This is the upper half of the body of a 3.2 m camera drone, 120 a year, and it carries the smooth outer shape from the nose to the motor's bulkhead. Measured aft from the nose tip and up from the wing's chord plane, it meets the nose at 295 mm, the rear bulkhead at 1,255 mm, the lower shell at height 0 and a hatch at height 120; the body is 316 mm wide, with a narrower raised back and a thick wing root on each side. The wing skins pass 10 mm under its side edges, which lie 169 mm from the centre line, with their tops 0.78 mm below the outer surface; it is bonded to them and to four bulkheads, and helps these carry the 100 N of a battery in the nose at 4 g.

One piece 960 mm long and 338 mm wide, curved both ways, suits a single forming tool at 120 a year; an injection mould of that size does not. I form it from 1.35 mm ABS sheet, which draws down to about 0.8 mm.

The body is widest close to the lower seam, and the raised back narrows upward, so every side leans inward and the shell lifts off its tool. The top is left open where the back rises through the hatch line, from about 410 mm aft.

Over the wing roots the wall is 0.6 mm. The wing skins lie 0.78 mm down, so 0.18 mm remains for glue and the surfaces come out level. The edges toward the nose, the lower shell, the hatch and the rear stop 0.1 mm short of their lines, so that neighbouring pieces don't ride up on each other. Paint covers the outside.

The part in CadQuery (millimetres):

```python
"""Upper shell."""

import math
import cadquery as cq

POD_WALL = 0.8
ROOT_WALL = 0.6
TOP_SEAM = 0.1
EDGE, RUN_OUT = 0.9, 0.6  # half the thickness of a trailing edge, and how far the skins are formed past it
POD = [(0, 0, -16, -16, -16), (10, 24, 3, -36, -16), (40, 52, 26, -53, -14), (110, 88, 57, -68, -9), (220, 120, 87, -78, -3), (400, 147, 113, -84, 0),
       (700, 158, 113, -75, 0), (1000, 140, 87, -47, 0), (1280, 102, 48, -13, 0)]
BACK = [(340, 46, 90), (420, 70, 123), (520, 90, 153), (700, 102, 183), (900, 102, 199), (1100, 95, 203), (1280, 84, 198)]
CENTRE = [(60, 268, 80, 64), (150, 345, 75, 58), (300, 474, 67, 48), (440, 594, 59, 39), (520, 657, 55, 35), (600, 690, 52, 32), (680, 698, 49, 30)]
NOSE_JOINT, TRAIL, HATCH_Z = 295, 1255, 120
ROOT_X = 175
JOGGLE = (170, 173)
JOGGLE_GAP = 1
SHELL_X = JOGGLE[0] - JOGGLE_GAP


def steps(a, b, count):
    return [a + (b - a) * k / count for k in range(count + 1)]


def fair(rows):
    """A natural cubic spline through rows, as a function of their first column."""
    xs, columns = [r[0] for r in rows], list(zip(*rows))[1:]
    hs = [b - a for a, b in zip(xs, xs[1:])]
    bends = []
    for ys in columns:
        lead, load = [0], [0]
        for i in range(1, len(hs)):
            pivot = 2 * (hs[i - 1] + hs[i]) - hs[i - 1] * lead[-1]
            lead.append(hs[i] / pivot)
            load.append((6 * ((ys[i + 1] - ys[i]) / hs[i] - (ys[i] - ys[i - 1]) / hs[i - 1]) - hs[i - 1] * load[-1]) / pivot)
        bend = [0]
        for p, q in zip(lead[::-1], load[::-1]):
            bend.append(q - p * bend[-1])
        bends.append(bend[::-1])

    def value(x):
        i = min(max(sum(k <= x for k in xs) - 1, 0), len(hs) - 1)
        b = (x - xs[i]) / hs[i]
        a = 1 - b
        return [a * ys[i] + b * ys[i + 1] + ((a ** 3 - a) * m[i] + (b ** 3 - b) * m[i + 1]) * hs[i] ** 2 / 6 for ys, m in zip(columns, bends)]
    return value


POD_CURVE = fair([(math.sqrt(y), *r) for y, *r in POD])
BACK_CURVE = fair(BACK)
CENTRE_CURVE = fair(CENTRE)


def oval(half, top, bottom, mid, full, a):
    """A point (x, z) of a section; a runs from -1 at the keel over 0 at the crown to 1. full: 2 is an ellipse, (above, below)."""
    s, c = -math.sin(math.pi * a), math.cos(math.pi * a)
    n = full[c < 0]
    r = (abs(s) ** n + abs(c) ** n) ** (-1 / n)
    return half * r * s, mid + r * c * (top - mid if c > 0 else mid - bottom)


def foil(lead, trail, up, low, a):
    """A point (y, z) of a wing section with NACA four-digit thickness; a runs from -1 at the upper trailing edge over 0 at the nose to 1."""
    t = a * a
    h = 2.969 * abs(a) - 1.26 * t - 3.516 * t ** 2 + 2.843 * t ** 3 - 1.036 * t ** 4
    return lead + (trail - lead) * t, up * h + EDGE * t if a < 0 else -low * h - EDGE * t


def pod_at(y, a):
    return oval(*POD_CURVE(math.sqrt(y)), (2.2, 2.2), a)


def back_at(y, a):
    half, top = BACK_CURVE(y)
    x, z = oval(half, top, 4, 30, (3.4, 2), a)
    return x * (1.06 - 0.12 * (z - 30) / (top - 30)), z


def centre_at(x, a):
    lead, up, low = CENTRE_CURVE(x)
    return foil(lead, TRAIL, up, low, a)


def inward(shape, s, a):
    """The inward normal within the section at s, and how fast the surface moves that way along s."""
    (u0, v0), (u1, v1), (u2, v2), (u3, v3) = shape(s, a - 0.001), shape(s, a + 0.001), shape(s - 0.1, a), shape(s + 0.1, a)
    run = math.hypot(u1 - u0, v1 - v0)
    nu, nv = (v0 - v1) / run, (u1 - u0) / run
    return nu, nv, ((u3 - u2) * nu + (v3 - v2) * nv) / 0.2


def inset(shape, s, a, depth):
    """The point that lies depth under the surface."""
    (u, v), (nu, nv, slope) = shape(s, a), inward(shape, s, a)
    d = depth * math.hypot(1, slope)
    return u + nu * d, v + nv * d


def ring(shape, y, depth=0, count=32):
    points = [inset(shape, y, a, depth) for a in steps(-1, 1, count)[:-1]]
    return across(y).spline(points, periodic=True, parameters=list(range(count + 1)), makeWire=True).val()


def profile(shape, s, depth=0, past=0, count=40):
    """A wing section; past draws its rear edge out."""
    points = [inset(shape, s, a, depth) for a in steps(-1, 1, count)]
    rear = shape(s, 1)[0] + past
    points[0], points[-1] = (rear, points[0][1]), (rear, points[-1][1])
    return along(s).spline(points, parameters=list(range(count + 1))).close().val()


def across(y):
    """The plane of a section at y: its X is x, its Y is z, and its Z points forward."""
    return cq.Workplane("XZ", origin=(0, y, 0))


def along(x):
    """The plane of a rib at x: its X is y, its Y is z, and its Z points to the left."""
    return cq.Workplane("YZ", origin=(x, 0, 0))


def round_body(shape, ys, depth=0):
    return cq.Solid.makeLoft([ring(shape, y, depth) for y in ys])


def wing_body(shape, stations, depth=0, past=0):
    return cq.Solid.makeLoft([profile(shape, s, depth, past) for s in stations])


HULL_YS = steps(NOSE_JOINT - 25, TRAIL + 15, 20)


def back_body(depth):
    return round_body(back_at, steps(350, TRAIL + 9 + 3 * bool(depth), 20), depth)


def hull(depth):
    """Pod, raised back and wing roots as one body; with a depth, the room under their skin."""
    past = 3 * bool(depth)
    pod = round_body(pod_at, [HULL_YS[0] - past, *HULL_YS[1:-1], HULL_YS[-1] + past], depth)
    root = wing_body(centre_at, steps(70 - past, ROOT_X + 10 + past, 4), min(depth, ROOT_WALL), past=RUN_OUT)
    return pod.fuse(back_body(depth)).fuse(root, root.mirror("YZ"))


outer = cq.Workplane(obj=hull(0))
room = cq.Workplane(obj=hull(POD_WALL))
within = cq.Workplane("XY", origin=(-SHELL_X, NOSE_JOINT + TOP_SEAM, TOP_SEAM)).box(
    2 * SHELL_X, TRAIL - NOSE_JOINT - 2 * TOP_SEAM, HATCH_Z - 2 * TOP_SEAM, centered=False)

result = outer.intersect(within).cut(room, clean=False)
```
